A vehicle lifts a transport rack from below and centres it with two pointed cones. The rack needs a socket for each.

- The cones stand 940 mm apart on the rack's long centre line. Each has 45 degree flanks, is 40 mm across where it passes the rack's underside, and reaches 19 mm above it.
- A rack standing 20 mm aside must still be caught; once seated it should have about 5 mm of play each way.
- Two cross bearers, 50 mm square and 315 mm apart, lie next to each cone, the nearer one's face 55 mm from the cone's axis. They carry the load and may not be drilled.
- While the rack is pushed into place, a cone may press with about 5.5 kN.
- A floor sheet lies on top of the bearers.
- Yearly number: 120.

Since the bearers must stay whole, the socket gets a piece of its own between them: 100 x 50 x 5 mm tube in S355, sawn to 315 mm, lying flat and welded to both. At 50 mm high it is level with the bearers above and below.

The hole is 50 mm, in the lower wall only. Over the cone's 40 mm that gives 5 mm of play each way, and its edge still catches the point with the rack more than 20 mm aside. The tube's width leaves 25 mm beside the hole. The cone's tip stays 26 mm below the upper wall, so the floor sheet is never touched.

At 5.5 kN the bending is only 0.25 kN m, so a standard wall is ample. The hole lies 102.5 mm off the tube's middle. Both holes are drilled from one jig after welding, because their distance of 940 mm matters more than their place in each tube.

The part in CadQuery (millimetres):

```python
"""Cone box. Lies between two bearers and takes a centring cone, so that the bearers stay whole.
Drawn upside down, about the tube's middle: the +y wall, with the hole, is the lower one in the rack, and +z points to the bearer nearer the cone."""

import cadquery as cq

CONE_Y = 470
BEARER = (50, 50, 5)
BEARER_Y = (-550, -185, 185, 550)
SILL, CONE_HOLE = (100, 50, 5), 50  # the tube's width, height and wall; the hole's diameter
CONE_BOX_L = BEARER_Y[3] - BEARER_Y[2] - BEARER[0]


def box_section(size, length):
    """Rectangular hollow section along z, about its middle."""
    w, h, wall = size
    inside = cq.Workplane("XY").box(w - 2 * wall, h - 2 * wall, length).edges("|Z").fillet(wall)
    return cq.Workplane("XY").box(w, h, length).edges("|Z").fillet(2 * wall).cut(inside)


cone_hole = (
    cq.Workplane("XZ", origin=(0, SILL[1] / 2, CONE_Y - sum(BEARER_Y[2:]) / 2))
    .circle(CONE_HOLE / 2)
    .extrude(SILL[2])
)

result = box_section(SILL, CONE_BOX_L).cut(cone_hole)
```
